The job is to fix a stock model-car wheel to a stepper motor's shaft, on a small robot whose users change wheels and motors themselves.

Distances run outward from the motor's face.

- Shaft: 5 mm diameter, ending at 24 mm, with a flat over its last 20 mm that leaves 4.5 mm across.
- Wheel: socket for a 12 mm hexagon, open at 26 mm, its floor at 31.5 mm. An M4 screw through the hub reaches 4.7 mm inward past that floor.
- The motor's bracket and screw heads reach out to 5 mm.
- Torque 0.4 N m either way; 13 N across the wheel and 10 N along the axle at the tread.
- The wheel's distance from the motor must repeat without measuring.
- It must come off the shaft with a screwdriver once the wheel is off.
- Dry indoor use. Quantity: 4,000 a year.

The wheel asks for a 12 mm hexagon, so the piece starts as hexagon bar of that size and only the ends need turning. Brass C360 cuts cleanly and takes small threads well; nickel plating keeps it bright.

It is 18 mm long, from 13.5 mm out to the socket's floor. The inner 10 mm is turned down to 11.4 mm, and the rest stays hexagonal to drive the wheel. The 5.05 mm bore is 10.5 mm deep and ends in a shoulder. The shaft's end stops there, which sets the wheel's distance. Beyond it, 7.5 mm of M4 thread leaves the wheel screw 2.8 mm short of the shaft.

Two M3 threads enter the round end at 90 degrees, one for a screw on the flat. At 0.5 N m each screw presses with about 830 N, and together they hold about 1 N m by friction. The cost is a slight wobble: 0.05 mm of bore play over 10.5 mm can become 0.16 mm at a 34 mm tread radius.

The part in build123d (millimetres):

```python
"""Coupling: z = 0 at its inner end, 13.5 from the motor's face, and +z outward."""

import math
from build123d import *

M3 = 3
M4 = 4
SHAFT_OUT = 24
COUPLING_AT = 13.5  # from the motor's face
COUPLING_D, COUPLING_EDGE, CLAMP_Z = 11.4, 0.4, 3.2
COUPLING_L, ROUND_L, HEX_AF = 18, 10, 12  # 12 mm model-car wheel hexagon
SHAFT_BORE_D, THREAD_LEAD = 5.05, 0.3  # slides on the 5 mm NEMA 17 shaft after plating
SHAFT_BORE_L = SHAFT_OUT - COUPLING_AT  # the shaft's end seats on the bore's shoulder, 2.8 short of the wheel screw's tip
CLAMP_ANGLES = (0, 90)  # the first screw bears on the shaft's flat
HEX_CORNER_D = 2 * HEX_AF / math.sqrt(3)
ON_BASE = (Align.CENTER, Align.CENTER, Align.MIN)


def clamp_place(angle, radius):
    """On the coupling, with z along a clamp screw."""
    return Rot(0, 0, angle) * Location((radius, 0, CLAMP_Z), (0, 90, 0))


clear = HEX_CORNER_D / 2 + 0.5
with BuildPart() as coupling:
    with BuildSketch():
        RegularPolygon(HEX_AF / 2, 6, major_radius=False)
    extrude(amount=COUPLING_L)
    with BuildSketch(Plane.XZ):
        Polygon(
            (SHAFT_BORE_D / 2 + COUPLING_EDGE, 0), (COUPLING_D / 2 - COUPLING_EDGE, 0), (COUPLING_D / 2, COUPLING_EDGE),
            (COUPLING_D / 2, ROUND_L), (clear, ROUND_L + clear - COUPLING_D / 2),
            (clear, COUPLING_L - clear + COUPLING_D / 2), (COUPLING_D / 2, COUPLING_L),
            (M4 / 2 + THREAD_LEAD, COUPLING_L), (M4 / 2, COUPLING_L - THREAD_LEAD),
            (M4 / 2, SHAFT_BORE_L), (SHAFT_BORE_D / 2, SHAFT_BORE_L), (SHAFT_BORE_D / 2, COUPLING_EDGE),
            align=None,
        )
    revolve(axis=Axis.Z, mode=Mode.INTERSECT)
    with Locations(*(clamp_place(angle, 0) for angle in CLAMP_ANGLES)):
        Cylinder(M3 / 2, HEX_AF, align=ON_BASE, mode=Mode.SUBTRACT)

result = coupling.part
```
